A robot's tool pulls carriers by two 25 mm steel pins, and each pin needs a second support below the tool's beam. This part is welded to the front of a steel leg, 12.7 mm thick and at least 56 mm wide. The pin runs parallel to the leg, 39.3 mm in front of its face. When the tool docks, the part enters a pocket in the carrier, 100 mm high, 50 mm wide and 130 mm deep from the leg's face, and the robot may arrive too high or too low. Shared between two pins, with jerks and the pin's overhang, 350 kg pulls on each support with up to 6.5 kN. Weight at the tool counts against payload. 800 a year.

An open eye holds the pin in two walls 62 mm apart, which steadies it better than one thick lug. The window between them also saves 1.35 kg against a solid lug with the same pin hole.

I plasma-cut it from 38.1 mm mild steel plate, 120 mm long and 84 mm high, because that steel welds to the leg without preparation. The walls are 11 mm thick. Beside the pin hole 12 mm of width is left in all, 6 mm on either side, so if one wall takes the whole 6.5 kN, it sees 6,500 / (11 × 12.1) = 49 MPa.

The nose is cut back 28 mm at both corners, so it still finds the pocket when the tool comes in high or low. The pin hole is 26 mm and is drilled after welding, in line with the guide in the beam, because the weld would pull a finished hole out of line.

The part in build123d (millimetres):

```python
"""Latch eye, lying on its side: x runs forward from the leg's face, y is up and z goes across."""

import math
from collections import namedtuple
from build123d import *

X, Y, Z = (1, 0, 0), (0, 1, 0), (0, 0, 1)
Seat = namedtuple("Seat", "name at way d depth island lead", defaults=(0, False))  # round face, recess or bore; island: a spigot left standing; lead: its chamfer, in LEADs
Flat = namedtuple("Flat", "name at way across along depth")  # oblong face
Lobed = namedtuple("Lobed", "name at way lobes depth")  # a polygon shaft end
Holes = namedtuple("Holes", "name at way d depth tapped through sunk fine", defaults=(False, False, 0, 0))  # sunk: depth of the counterbore; fine: pitch of a fine thread
DRAFT = 1
LEAD = 1
SLIDE = 0.012
MILL_R = 8  # corner of a milled pocket
PITCH = {4: 0.7, 5: 0.8, 6: 1, 8: 1.25, 10: 1.5, 12: 1.75, 16: 2, 20: 2.5}
TAP_DRILL = {4: 3.3, 5: 4.2, 6: 5, 8: 6.8, 10: 8.5, 12: 10.2, 16: 14, 20: 17.5}
COUNTERBORE = {5.5: 10, 6.6: 11, 9: 15, 11: 17.5, 13.5: 20, 17.5: 26, 22: 33}
LATCH_D = 25
BEAM_X = -16
LEG_T = 12.7
LEG_X = -68
EYE_L = 120
EYE_H = 84
EYE_W = 38.1
EYE_WALL = 11
EYE_NOSE = 28


def facing(at, way):
    """The plane through a point whose normal is one of the axes."""
    return Plane(origin=at, x_dir=Y if way[0] else X, z_dir=way)


def polar(r, angle):
    return r * math.cos(math.radians(angle)), r * math.sin(math.radians(angle))


def belt(*lobes, inset=0):
    """The outline that runs anticlockwise round circles (u, v, radius); a negative radius is a hollow corner."""
    lobes = [(Vector(u, v), r - inset) for u, v, r in lobes]
    runs, edges = [], []
    for (a, ra), (b, rb) in zip(lobes, lobes[1:] + lobes[:1]):
        along, lean = (b - a).normalized(), (ra - rb) / (b - a).length
        out = along * lean + Vector(along.Y, -along.X) * math.sqrt(1 - lean * lean)
        runs.append((a + out * ra, b + out * rb))
    for (p, q), (following, _) in zip(runs, runs[1:] + runs[:1]):
        edges.append(Edge.make_line(p, q))
        if (following - q).length > 1e-6:
            edges.append(Edge.make_tangent_arc(q, q - p, following))
    return Face(Wire(edges))


def rounded(*corners):
    """A polygon (u, v, corner radius), anticlockwise."""
    lobes = []
    for k, (u, v, r) in enumerate(corners):
        here = Vector(u, v)
        back, ahead = ((Vector(*corners[(k + s) % len(corners)][:2]) - here).normalized() for s in (-1, 1))
        centre = here + (back + ahead) * (r / abs(ahead.cross(back).Z))
        lobes.append((centre.X, centre.Y, math.copysign(r, ahead.cross(back).Z)))
    return belt(*lobes)


def oblong(u0, u1, v0, v1, r):
    return rounded((u0, v0, r), (u1, v0, r), (u1, v1, r), (u0, v1, r))


def disc(u, v, r):
    return Face(Wire.make_circle(r, Plane((u, v, 0))))


def polygon(lobes, grow=0):
    """Three lobes of constant width, one of them on +x. Each centre carries a crest, and the flank opposite."""
    centre, crest = 2 * lobes.rise / (2 - math.sqrt(3)), lobes.d / 2 + lobes.rise
    arcs = [(Vector(*polar(centre * (-1) ** k, 60 * k)), grow + (lobes.d - crest + centre if k % 2 else crest - centre), 60 * k) for k in range(6)]
    return Face(Wire([Edge.make_three_point_arc(*[at + Vector(*polar(r, towards + a)) for a in (-30, 0, 30)]) for at, r, towards in arcs]))


def laid(face, axis, level):
    """An outline across an axis: (u, v) is (y, z) across X, (x, z) across Y and (x, y) across Z."""
    return Pos(Vector(axis) * level) * ({X: Plane.YZ, Y: Plane.XZ, Z: Plane.XY}[axis] * face)


def slab(face, axis, start, end, edge=0, draft=DRAFT):
    """An outline drawn out from start to end, with draft and a rounded far edge."""
    way = Vector(axis) * math.copysign(1, end - start)
    face = laid(face, axis, start)
    with BuildPart() as body:
        extrude(face if face.normal_at().dot(way) > 0 else -face, abs(end - start), dir=way, taper=draft)
        if edge:
            fillet(body.faces().sort_by(Axis((0, 0, 0), way))[-1].edges(), edge)
    return body.part


def prism(face, axis, start, end):
    return slab(face, axis, start, end, draft=0)


def spun(corners, axis=Z, at=(0, 0, 0)):
    """A body of revolution from its half section (radius, height, corner radius)."""
    with BuildPart() as body:
        revolve(Plane.XZ * rounded(*[(*c, 0)[:3] for c in corners]), Axis.Z)
    return Location(facing(at, axis)) * Rot(0, 0, 37) * body.part


def rod(d, axis, start, end, u=0, v=0):
    return prism(disc(u, v, d / 2), axis, start, end)


def pitch_of(holes):
    return holes.fine or PITCH[holes.d]


def tap_drill(holes):
    return holes.d - holes.fine if holes.fine else TAP_DRILL[holes.d]


def is_reamed(f):
    return isinstance(f, Holes) and "H7" in f.name


def under_ream(d):
    """The drill that goes before a reamer."""
    return round(d) - (0.3 if d < 13 else 0.5)


def drill_size(holes):
    return tap_drill(holes) if holes.tapped else under_ream(holes.d) if is_reamed(holes) else holes.d


def drill_depth(holes):
    """A blind hole is drilled two pitches past its thread, or a little past the reamer."""
    return holes.depth if holes.through else holes.depth + (2 * pitch_of(holes) if holes.tapped else 2 * is_reamed(holes))


def cutter(f):
    """What a feature takes away, about its own origin."""
    if isinstance(f, Flat):
        return prism(oblong(-f.across / 2, f.across / 2, -f.along / 2, f.along / 2, MILL_R), Z, 0, f.depth)
    if isinstance(f, Lobed):
        return rod(2 * f.lobes.d, Z, 0, f.depth) - prism(polygon(f.lobes, -SLIDE / 2), Z, 0, f.depth)
    r = f.d / 2
    if isinstance(f, Holes):
        core, deep, point = drill_size(f) / 2, drill_depth(f), 0.364 if is_reamed(f) else 0.6
        tip = [(0, -deep)] if f.through else [(0, -deep - point * core), *([(core, -deep), (core, -f.depth)] if core < r else [])]
        mouth = [(r, -f.sunk), (COUNTERBORE[f.d] / 2, -f.sunk), (COUNTERBORE[f.d] / 2, 0)] if f.sunk else [(r, 0)]
        return spun([*tip, (r, -f.depth), *mouth, (0, 0)])
    hub, lead = f.island / 2, isinstance(f, Seat) and f.lead * LEAD
    outer = [(r, f.depth - lead), (r + lead, f.depth)] if lead and not hub else [(r, f.depth)]
    inner = [(hub - lead, f.depth), (hub, f.depth - lead)] if lead and hub else [(hub, f.depth)]
    return spun([(hub, 0), (r, 0), *outer, *inner])


def machine(features):
    """Cuts the features into the part that is being built."""
    for f in features:
        tool = cutter(f)
        add([Location(facing(p, f.way)) * tool for p in f.at], mode=Mode.SUBTRACT)


def plate(outline, thickness, holes=(), windows=()):
    """holes: (diameter, points), cut with the outline."""
    with BuildPart() as piece:
        with BuildSketch():
            add(outline)
            for d, points in holes:
                with Locations(*[p[:2] for p in points]):
                    Circle(d / 2, mode=Mode.SUBTRACT)
            for window in windows:
                add(window, mode=Mode.SUBTRACT)
        extrude(amount=thickness)
    return piece.part


EYE_HOLES = [Holes("pin hole", [(BEAM_X - LEG_X - LEG_T, EYE_H / 2, EYE_W / 2)], Y, LATCH_D + 1, EYE_H, through=True)]


def eye_blank():
    """Its chamfered nose finds the carrier's pocket."""
    h, inner = EYE_H / 2, EYE_H / 2 - EYE_WALL
    half = [(0, -h, 2), (EYE_L - EYE_NOSE, -h, 8), (EYE_L, EYE_NOSE - h, 8)]
    window = rounded((EYE_WALL, -inner, 6), (EYE_L - 16, -inner, inner - 1), (EYE_L - 16, inner, inner - 1), (EYE_WALL, inner, 6))
    return plate(rounded(*half, *[(x, -z, r) for x, z, r in half[::-1]]), EYE_W, windows=[window])


blank = eye_blank()
holes = EYE_HOLES

with BuildPart() as piece:
    add(blank)
    machine(holes)

result = piece.part
```
